In the tap of a laboratory funnel, a nut squeezes a rubber ring to pull a glass key into its tapered barrel; this part passes the force to the barrel and must turn with the key, so that no steady torque reaches the nut. From the barrel's end face as datum, the glass offers a flat land from 13 to 16.5 mm in diameter, and the key's tail comes through the middle, 10 mm in diameter with two flats 8 mm apart and 1 mm edge radii. The ring, 9 mm inside with a 2.5 mm cord, sits in a groove centred 3.23 mm from the datum and is squeezed to 2.05 mm; the nut's skirt, 15 to 17 mm in diameter, lands on this part when run home. The pull is 15 N in use, 32 N with the nut home and about 130 N if forced; it meets water, acetone and silicone grease at 5 to 60 °C, and 20,000 are needed a year.

The ring's position sets the thickness: 3.23 mm to its centre, less half of 2.05 mm, leaves 2.2 mm.

The hole copies the tail with 0.15 mm of play all round, so it is 10.3 mm across with flats 8.3 mm apart. The washer slides on by hand and has about 7° of slack before the flats drive it.

The outside is 16.5 mm, with 0.3 mm rounded edges, so the flat face reaches 15.9 mm. That covers most of the glass land and gives the nut's skirt a 0.45 mm wide ring to stop on. On the glass side, 130 N over 66 mm² is 2 MPa, which is light for polypropylene.

Polypropylene stands acetone and grease, and slides on glass. The washer is injection moulded with its keyed hole and gated on the rim, which keeps both bearing faces clean. Both faces are alike, so it fits either way round.

CAD program (FreeCAD, mm):

```python
"""Washer."""

import FreeCAD as App
import Part
from FreeCAD import Vector

THREAD_D = 10
TAIL_AF = 8
TAIL_R = 1
WASHER_D, WASHER_T, WASHER_R = 16.5, 2.2, 0.3
WASHER_PLAY = 0.15


def tail(play, length):
    """The key's tail, two flats with rounded edges, so much larger all round."""
    width = TAIL_AF + 2 * play
    flats = Part.makeBox(
        width, 2 * THREAD_D, length, Vector(-width / 2, -THREAD_D, 0)
    )
    body = Part.makeCylinder(THREAD_D / 2 + play, length).common(flats)
    upright = [e for e in body.Edges if e.BoundBox.ZLength > length / 2]
    return body.makeFillet(TAIL_R + play, upright)


washer = Part.makeCylinder(WASHER_D / 2, WASHER_T)
rims = [e for e in washer.Edges if isinstance(e.Curve, Part.Circle)]
washer = washer.makeFillet(WASHER_R, rims)
# Hole with two flats: the washer turns with the key and can't undo the nut
washer = washer.cut(tail(WASHER_PLAY, WASHER_T))

result = washer
Part.show(result)
```
